Turning this part by 90° swaps a stereo microscope's two pairs of objectives. Heights count from the object, on the turning axis.

- Light: four paths, 90° apart, lean out 6.5° from the object. Opposite ones form a pair.
- Objectives: each hangs in a ring, 12.5 mm wide at its top, 5 mm high and tapering 6.5° a side toward the object, below a seat square to its path. The seats are 95 mm from the object for one pair and 99.5 mm for the other. Cells up to 10 mm wide continue above them.
- Alignment: rings shift 0.25 mm any way, between two M2.5 x 5 set screws, 45° either side of outward, and a 3 mm wide spring shared by the pair.
- Index ring: steel, 40 mm bore, from 114.5 to 120.4 mm; turning takes 250 N mm.
- Retainer below it: 41.6 mm bore.
- Shell: meets the underside at 87 mm; M3 screws at (±11.5, ±11.5).
- No stray reflections.
- 10,000 a year, indoors.

All four light paths must meet at one object point, so they are bored in one solid body on a tilting fixture. The body is turned from aluminium bar, which is light and can be anodised black against reflections.

Its outside is 41 mm, to pass the retainer. The top is stepped to 40.04 mm, which presses into the index ring. There the 10.5 mm light holes leave a wall of about 1 mm.

From below, 13 mm bores run up to the seats and give the 12.5 mm rings their 0.25 mm of shift. At the lower face about 1 mm of metal is left between neighbouring bores.

The set screws meet the round flank at a slant. A 4 mm spot face squares each entry, so the drill does not wander. Each spring lies in a 3.2 mm hole drilled in from the flank. The two holes cross about 4.5 mm apart in height, because the seats differ by that much, and so they do not meet.

The part in OpenSCAD (millimetres):

```openscad
// Lens carrier. z = 0 lies on the turning axis, 135 mm above the object.

$fn = 96;
eps = 0.01;

SIDES = [1, -1];  // right, left
PITCH = 0.5;  // of M3
TOE = 6.5;
WORKING = 72;
BAND_Z = -20.5;
FLANGE_BORE = 40;
FLANGE_H = 6;
CARRIER_D = 41;
CARRIER_Z = -48;
SHELL_Z = -63;
SHELL_SCREWS = [for (x = SIDES, y = SIDES) [x * 11.5, y * 11.5]];
OBJECT_Z = SHELL_Z - WORKING;
CELLS = [[75, 76, 119, 95], [84, 92, 101.5, 99.5]];  // powers 4 and 2: distances from the object to the cell's front, its lens, its back, and the ring's seat
CELL_HOLE = 10.5;
CENTRING_D = 12.5;
CENTRING_H = 5;
CENTRING_BORE = 13;
CENTRING_M = 2.5;
SPRING_HOLE = 3.2;
CENTRING_R = (CENTRING_D - CENTRING_H * tan(TOE)) / 2;  // at half its height; its cone holds it up to the seat
SPOT_D = 4;
SPOT_Z = 4.2;  // a spot face squares the carrier's flank to each centring screw, so far from the ring
PAIRS = [[0, 180], [90, 270]];  // powers 4 and 2

CARRIER_TOP = BAND_Z + FLANGE_H - 0.06;
CARRIER_R = CARRIER_D / 2;
FLANGE_R = FLANGE_BORE / 2 + 0.02;
CARRIER = [
    [0, CARRIER_Z],
    [CARRIER_R - 0.5, CARRIER_Z],
    [CARRIER_R, CARRIER_Z + 0.5],
    [CARRIER_R, BAND_Z],
    [FLANGE_R, BAND_Z],
    [FLANGE_R, CARRIER_TOP - 0.3],
    [FLANGE_R - 0.3, CARRIER_TOP],
    [0, CARRIER_TOP]
];

// A hole down from the origin.
module through(d, depth) {
    translate([0, 0, -depth]) cylinder(d = d, h = depth);
}

// A tapped hole up from the origin; it stands at its major diameter.
module tapped(m, pitch, depth) {
    d = m - pitch;
    drilled = depth + 1.6 * pitch;
    rotate_extrude()
        polygon([
            [0, -eps], [m / 2, -eps], [m / 2, depth], [d / 2, depth],
            [d / 2, drilled], [0, drilled + 0.3 * d]
        ]);
}

// A place on the path of light from the object toward that side of the turret.
module beam(angle, distance) {
    translate([0, 0, OBJECT_Z])
        rotate([0, TOE, angle])
            translate([0, 0, distance])
                children();
}

// Where the screws of that pair of objectives meet their rings, square to the cone.
module centring_screws(pair, seat) {
    for (angle = pair, s = SIDES)
        beam(angle, seat - CENTRING_H / 2)
            rotate([0, 0, s * 45])
                translate([CENTRING_R, 0, 0])
                    rotate([0, 90 + TOE, 0])
                        children();
}

// Where the spring between that pair of objectives meets the first ring, looking toward the second.
module spring_seat(pair, seat) {
    beam(pair[0], seat - CENTRING_H / 2)
        translate([-CENTRING_R, 0, 0])
            rotate([0, -90 - TOE, 0])
                children();
}

difference() {
    rotate_extrude() polygon(CARRIER);

    for (i = [0 : len(CELLS) - 1]) {
        pair = PAIRS[i];
        seat = CELLS[i][3];

        for (angle = pair) {
            beam(angle, 125) through(CELL_HOLE, 45);
            beam(angle, seat) through(CENTRING_BORE, 15);
        }
        centring_screws(pair, seat) {
            union() {
                translate([0, 0, 9]) through(SPOT_D, 9 - SPOT_Z);
                translate([0, 0, SPOT_Z + eps]) through(CENTRING_M, SPOT_Z + 0.5 + eps);
            }
        }
        spring_seat(pair, seat) translate([0, 0, 27]) through(SPRING_HOLE, 28);
    }

    for (p = SHELL_SCREWS)
        translate([p[0], p[1], CARRIER_Z]) tapped(3, PITCH, 6.5);
}
```
